- Link between a steering servo's arm and a wheel carrier in a model car. It pushes and pulls.
- The two ball centres are 55.4 mm apart with the wheels straight.
- At each end sits a plastic ball socket, tapped M3 right-hand. The thread begins 15 mm from the ball's centre and ends 5.5 mm from it. The plastic grips the thread, so it needs no lock nut.
- The length must be adjustable at assembly, by about a millimetre either way.
- Load: up to 126 N in either direction when the servo stalls at full lock.
- Dry rooms, handled by students, no upkeep.
- 2,000 a year.

With sockets that already carry the joints, the link can be a plain straight rod. I cut it from 3 mm stainless steel 304 wire, which needs no plating, and thread both ends M3 for 10 mm.

The length follows from the sockets. At 41 mm each end stops 7.2 mm from its ball, so 7.8 mm of thread is engaged. Another 1.7 mm remains before the rod bottoms. Screwing a socket in or out by whole turns changes the length by 0.5 mm each.

Compression is the case to check. Taking the thread's 2.39 mm core over the full 55.4 mm, buckling starts at π² × 193,000 × 1.6 / 55.4² = 990 N, eight times the load. A thinner rod would do, but M3 suits the sockets.

Chamfers of 0.4 mm start the threads.

The part in OpenSCAD (millimetres):

```openscad
// Drag rod.

$fn = 96;

CHAMFER = 0.4;
ROD_D = 3;
DRAG_ROD_L = 41;

module rod(d, length, chamfer) {
    rotate_extrude()
        polygon([
            [0, -length / 2],
            [d / 2 - chamfer, -length / 2],
            [d / 2, -length / 2 + chamfer],
            [d / 2, length / 2 - chamfer],
            [d / 2 - chamfer, length / 2],
            [0, length / 2]
        ]);
}

rod(ROD_D, DRAG_ROD_L, CHAMFER);  // M3 at both ends
```
